This part carries the heater and tubes of a laboratory shaker round a horizontal circle of 1 mm radius at up to 1,500 rpm, and should add little moving mass. Four ball bearings have their lower faces on its datum plane: the drive's, 28 × 7 mm, in the centre, and three idlers', 22 × 7 mm, 50 mm out at 90, 210 and 330 degrees, whose 9.5 mm screw heads go in from above and stand 2.75 mm over the bearings; a plastic heater carrier lies 11 mm above the plane, with M4 screws at (±36, ±49), and a balance weight with its screws turns 1.8 mm below it, out to 37.5 mm from the motor's axis. A spring pushes the drive bearing up with 96 N, each idler pulls down with up to 43 N, the heater above reaches 110 °C, and 2,000 units a year must have their bearings in position within 0.03 mm without shims.

Each 100 g in orbit adds 0.1 × 0.001 × 157² = 2.5 N of rotating force, so the table is a thin aluminium die casting: a 3 mm web, 132 mm across, with a rim and with ribs that join the central boss to the idlers' bosses.

All four seats are bored in one set-up, which holds their positions within 0.03 mm. They are drawn 0.02 mm smaller than the bearings, because aluminium outgrows steel: at 28 mm the nominal press is used up after 0.02 / (28 × 11 × 10⁻⁶) = 65 K of warming. But with a seat 0.005 mm over its size and a bearing 0.009 mm under, only 0.006 mm is left, which 0.006 / (28 × 11 × 10⁻⁶) = 19 K uses up. Under a 110 °C heater the table may warm by more, and the rotating force would then make the outer rings creep in their seats, so all four must also be set in bearing retaining compound.

The spring presses the drive bearing against its shoulder. The idlers pull theirs out of the seats, so each has two M4 holes beside it for screws with washers that lap the outer ring. These holes lie 47 mm from the centre, where 12 mm washers clear the balance weight.

Openings above the seats admit the idlers' screws, whose heads stay below the carrier.

CAD program (CadQuery, mm):

```python
"""Table."""

from math import cos, radians, sin, tan
import cadquery as cq

CRANK_R = 50
CRANK_ANGLES, KEEPER_R, KEEPER_ANGLE = (90, 210, 330), 15.8, 110
CRANKS = [(CRANK_R * cos(radians(a)), CRANK_R * sin(radians(a))) for a in CRANK_ANGLES]
KEEPERS = [(x + KEEPER_R * cos(radians(a + b)), y + KEEPER_R * sin(radians(a + b)))  # screws whose washers lap the idlers' outer rings
           for (x, y), a in zip(CRANKS, CRANK_ANGLES) for b in (-KEEPER_ANGLE, KEEPER_ANGLE)]
CRANK_BEARING, DRIVE_BEARING, BEARING_W = (8, 12.5, 22), (15, 19.2, 28), 7  # 608 and 6902, C3 clearance: bore, inner ring, outside
SEAT_LEAD = 0.4
UPPER_SEAT, DRIVE_SEAT = (b[2] - 0.02 for b in (CRANK_BEARING, DRIVE_BEARING))  # the tight end of N7 in the table, which runs warm
TABLE_D = 132
TABLE_H = 11
WEB = 3
SEAT_WALL = 4
DIE_DRAFT = 3
EARS = [(x, y) for x in (-36, 36) for y in (-49, 49)]


def slope(angle):
    return tan(radians(angle))


def peg(points, z, d, h, draft=DIE_DRAFT):
    """Cones of diameter d at their tips, which stand h above the points at height z (below them, if negative)."""
    root = d / 2 + abs(h) * slope(draft)
    low, high = (root, d / 2) if h > 0 else (d / 2, root)
    cone = cq.Solid.makeCone(low, high, abs(h), cq.Vector(0, 0, min(h, 0)), cq.Vector(0, 0, 1))
    return (
        cq.Workplane("XY", origin=(0, 0, z))
        .pushPoints(points)
        .eachpoint(lambda loc: cone.moved(loc), True)
    )


def lead_in(at, d, size):
    """The chamfer on a hole of diameter d that goes up from z = 0."""
    return cq.Workplane(obj=cq.Solid.makeCone(d / 2 + size, d / 2, size, cq.Vector(*at, 0), cq.Vector(0, 0, 1)))


def star(length, width):
    """The outline of three crossed bars."""
    points = []
    for angle in range(30, 390, 60):
        c, s = cos(radians(angle)), sin(radians(angle))
        points += [
            (length / 2 * c + width / 2 * s, length / 2 * s - width / 2 * c),
            (length / 2 * c - width / 2 * s, length / 2 * s + width / 2 * c),
            (width * cos(radians(angle + 30)), width * sin(radians(angle + 30))),
        ]
    return points


SEATS = [((0, 0), DRIVE_SEAT), *[(at, UPPER_SEAT) for at in CRANKS]]


def table_casting():
    """A ribbed web with four bearing bosses, which hang down to z = 0."""
    casting = (
        cq.Workplane("XY", origin=(0, 0, TABLE_H))
        .circle(TABLE_D / 2)
        .workplane(offset=WEB - TABLE_H)
        .circle(TABLE_D / 2 - (TABLE_H - WEB) * slope(DIE_DRAFT))
        .loft()
        .cut(peg([(0, 0)], WEB, TABLE_D - 2 * WEB - 2, TABLE_H - 2 * WEB))
    )
    inset = 2 * (TABLE_H - 2 * WEB) * slope(DIE_DRAFT)
    ribs = (
        cq.Workplane("XY", origin=(0, 0, TABLE_H - WEB))
        .polyline(star(TABLE_D - 2 * WEB, WEB))
        .close()
        .workplane(offset=2 * WEB - TABLE_H)
        .polyline(star(TABLE_D - 2 * WEB - inset, WEB - inset))
        .close()
        .loft()
    )
    casting = casting.union(ribs)
    for at, d in SEATS:
        casting = casting.union(peg([at], TABLE_H - WEB, d + 2 * SEAT_WALL - 1, WEB - TABLE_H))
    casting = casting.union(peg(EARS + KEEPERS, TABLE_H - WEB, 8, WEB - TABLE_H))
    casting = (
        casting.edges()
        .filter(lambda e: abs(e.Center().z - (TABLE_H - WEB)) < 1e-4)
        .fillet(0.8)
    )
    for at, d in SEATS:
        casting = casting.cut(peg([at], 0, d - 6, TABLE_H))
    return casting


table = table_casting()
for at, d in SEATS:
    table = (
        table.cut(cq.Workplane("XY").pushPoints([at]).circle(d / 2).extrude(BEARING_W))
        .cut(lead_in(at, d, SEAT_LEAD))
    )
table = table.cut(cq.Workplane("XY").pushPoints(EARS + KEEPERS).circle(4 / 2).extrude(TABLE_H))

result = table
```
